A racing quadcopter carries its video antenna at the tail, where it is often hit. This mount holds the antenna's socket, and must give way and spring back. Datum: the axis of a hexagon standoff, 5 mm across flats and 18 mm long, which runs crosswise between two posts 18.1 mm apart.

- The mount is carried by that standoff.
- The antenna points back and up. A deck plate 1.5 mm thick lies ahead; its underside is 2.5 mm above a line from the datum, at 118.5 degrees to the antenna.
- The deck's edge is 5.5 mm from the axis near the posts and 8 mm in the middle. The antenna must keep its angle. Deck plate, standoff and mount swing back together about the axis when the frame is opened.
- The socket is SMA, with a 1/4-36 thread and an 8 mm hexagon that must not turn. Its 4 mm ferrule and lead must pass over the standoff.
- Receiver aerials are tied on here.
- 1,000 a year.

A part that must bend and come back calls for rubbery plastic, so it is TPU. At 1,000 a year a small mould is reasonable, and the walls get 1 degree of draft. The inner face of the socket's wall gets its 1 degree too: square to the antenna, it would drag on the mould over its 9 mm of height, so it leans 0.16 mm and the wall is thinnest at the top. The outer face leans as much the other way, so hexagon and nut together hold the socket straight.

The bore is a hexagon 4.7 mm across flats. It stretches over the 5 mm standoff and grips without a fastener. Two tongues reach 9 mm forward under the deck plate and butt against its edge, which fixes the antenna's angle.

The socket sits in a 3.2 mm wall with a 6.5 mm hole, 5 mm above the standoff's axis. The 4 mm ferrule then clears the standoff by 5 - 2 - 2.5 = 0.5 mm. Three flats hold the socket's hexagon while the nut is tightened.

The body is 17 mm wide, so it moves freely between the posts. Two pockets in the back keep the walls even for moulding, and two slots take the aerial ties. Slides in the mould form the bore and the socket's hole.

The model, in build123d:

```python
"""Antenna mount. Z is the standoff's axis, from the middle of the mount; X runs along the antenna, which leans back on the aircraft."""

import math
from build123d import *

DECK_T = 1.5
LEAD_IN = 0.3
CORNER_R = 1.2
LINK_X, LINK_W = 11.6, 5.1  # the posts: how far out their middles lie, and their width
EYE_R = 2.5
RAIL_L = 32
RAIL_SLOPE = 28.5
DECK_FRONT, DECK_REAR = 2.8, RAIL_L - EYE_R  # swung right back, the rear ends lie flat on the posts
DECK_NOTCH_X, DECK_NOTCH_END = 5.5, (3.5, 7.5)
DECK_BAY_X, DECK_BAY = 9.3, [(8.7, 26.5), (0, 24)]
STANDOFF_AF = 5  # between the posts' eyes
MOUNT_LEAN = 33
MOUNT_W, MOUNT_L = 17, 17.5
MOUNT_DRAFT = 1
SLEEVE_R, SLEEVE_GRIP = 4.4, 0.3  # the bore is so much under the hexagon and stretches over it
TONGUE_L, TONGUE_T = 9, 1.8  # two tongues lie under the deck plate and butt on its edge, which sets the lean
SMA_D, SMA_AF, SMA_WALL = 6.5, 8, 3.2  # SMA bulkhead socket, 1/4-36
SMA_UP = 5  # the socket's ferrule and lead pass straight between standoff and deck plate
ARCH_R, ARCH_TOP = 7.5, 10
CHEEK_STEP_X, CHEEK_LOW, CHEEK_HIGH = 9, 1, (2.5, 3)
CORE_AT, CORE, CORE_DEPTH = (10.2, 4), (11, 6, 1), 3.2  # two pockets keep the back's walls even
TIE_SLOT_AT, TIE_SLOT = (7, 5.8), (3, 1.6, 0.6)  # length, width and corner radius


def step(point, length, angle):
    """The point that lies length away from point, at that angle."""
    return (point[0] + length * math.cos(math.radians(angle)), point[1] + length * math.sin(math.radians(angle)))


def tangent_point(centre, radius, point, side):
    """Where a line from point touches the circle."""
    toward = math.degrees(math.atan2(point[1] - centre[1], point[0] - centre[0]))
    return step(centre, radius, toward + side * math.degrees(math.acos(radius / math.dist(centre, point))))


RAIL_X = LINK_X + LINK_W / 2
SIDES = (1, -1)


def corner_near(sketch, point):
    return sketch.vertices().sort_by_distance((*point, 0))[0]


def rounded_polygon(corners):
    """A face through corners (x, y, radius)."""
    area = sum(a[0] * b[1] - b[0] * a[1] for a, b in zip(corners, corners[1:] + corners[:1]))
    with BuildSketch() as face:
        Polygon(*[c[:2] for c in corners[:: 1 if area > 0 else -1]], align=None)
        for x, y, radius in corners:
            if radius:
                fillet(corner_near(face, (x, y)), radius)
    return face.sketch


def both_sides(corners):
    """Corners of the +x half, followed by those of the other."""
    return corners + [(-x, y, radius) for x, y, radius in corners[::-1] if x]


def deck_outline():
    corners = [DECK_NOTCH_END, (DECK_NOTCH_X, DECK_FRONT), (RAIL_X, DECK_FRONT), (RAIL_X, DECK_REAR), (DECK_BAY_X, DECK_REAR), *DECK_BAY]
    return rounded_polygon(both_sides([(x, y, CORNER_R) for x, y in corners]))


def by_deck(ahead, height):
    """A point of the antenna mount, so far ahead of the standoff's axis on the line that runs under the deck plate, and so high over that line."""
    angle = 180 - RAIL_SLOPE - MOUNT_LEAN
    return step(step((0, 0), ahead, angle), height, angle - 90)


def hexagon_bore(length):
    """Through the mount, with a lead-in on the side where the standoff enters; it ends that far from the middle."""
    with BuildPart() as bore:
        with BuildSketch(Plane.XY.offset(-MOUNT_W / 2)):
            RegularPolygon((STANDOFF_AF - SLEEVE_GRIP) / 2, 6, major_radius=False)
        extrude(amount=MOUNT_W - 2 * LEAD_IN)
        extrude(bore.faces().sort_by(Axis.Z)[-1], 2 * LEAD_IN, taper=-30)
        extrude(bore.faces().sort_by(Axis.Z)[-1], length - MOUNT_W / 2)
    return bore.part


bore = hexagon_bore(MOUNT_W)
wall_x, lean = MOUNT_L - SMA_WALL, math.tan(math.radians(MOUNT_DRAFT))
wall = Plane((wall_x, SMA_UP, 0), x_dir=(0, 1, 0), z_dir=(1, 0, 0))
deck = Plane((*by_deck(RAIL_L, EYE_R), 0), x_dir=(0, 0, 1), z_dir=(*by_deck(0, 1), 0)) * deck_outline()
tip = by_deck(TONGUE_L, EYE_R - TONGUE_T)
tongue = rounded_polygon([
    (0, 0, 0),
    (*by_deck(0, EYE_R + DECK_T), 0),
    (*by_deck(TONGUE_L, EYE_R + DECK_T), 0),
    (*tip, CORNER_R),
    (*tangent_point((0, 0), SLEEVE_R, tip, 1), 0),
])
cheek = rounded_polygon([
    (0, -SLEEVE_R, 0),
    (MOUNT_L, -SLEEVE_R, CORNER_R),
    (MOUNT_L, CHEEK_HIGH[1], 0),
    (wall_x, CHEEK_HIGH[1], 0),
    (CHEEK_STEP_X, CHEEK_HIGH[0], CORNER_R),
    (CHEEK_STEP_X, CHEEK_LOW, 0),
    (0, CHEEK_LOW, 0),
])
corner = SMA_AF / math.sqrt(3)
cradle = rounded_polygon(both_sides([(corner / 2, SMA_UP - SMA_AF / 2, 0), (corner, SMA_UP, 0), (corner + lean * (ARCH_TOP - SMA_UP), ARCH_TOP, 0)]))
with BuildPart() as mount:
    with BuildSketch():
        add([cheek, tongue])
        Circle(SLEEVE_R)
    extrude(amount=MOUNT_W / 2, both=True)
    extrude(deck, 2 * DECK_T, mode=Mode.SUBTRACT)
    with BuildSketch(Plane((wall_x, 0, 0), x_dir=(0, 0, 1), z_dir=(-1, 0, 0))):  # three flats keep the socket's hexagon from turning
        add(cradle)
    extrude(amount=wall_x + SLEEVE_R, mode=Mode.SUBTRACT)
    with BuildSketch(Plane((wall_x, SMA_UP, 0), x_dir=(lean, 1, 0), z_dir=(1, -lean, 0))):  # the wall's inner face has its draft too
        with Locations((ARCH_TOP - SMA_UP - ARCH_R, 0)):
            Circle(ARCH_R)
        split(bisect_by=Plane.YZ.offset(-SMA_UP))
    extrude(amount=SMA_WALL)
    with BuildSketch(wall):
        Circle(SMA_D / 2)
    extrude(amount=SMA_WALL, both=True, mode=Mode.SUBTRACT)  # both ways, as the leaning face stands proud below the socket's axis
    with BuildSketch(Plane.XZ.offset(SLEEVE_R)):
        with Locations(*[(CORE_AT[0], side * CORE_AT[1]) for side in SIDES]):
            RectangleRounded(*CORE)
    extrude(amount=-CORE_DEPTH, taper=MOUNT_DRAFT, mode=Mode.SUBTRACT)
    with BuildSketch(Plane.XZ):  # ties for the receiver's aerials
        with Locations(*[(TIE_SLOT_AT[0], side * TIE_SLOT_AT[1]) for side in SIDES]):
            RectangleRounded(*TIE_SLOT)
    extrude(amount=SLEEVE_R, both=True, taper=-MOUNT_DRAFT, mode=Mode.SUBTRACT)
    with BuildSketch(Plane.XZ):
        Rectangle(2 * MOUNT_L, MOUNT_W)
    extrude(amount=ARCH_TOP + 1, both=True, taper=MOUNT_DRAFT, mode=Mode.INTERSECT)
    add(bore, mode=Mode.SUBTRACT)

result = mount.part
```
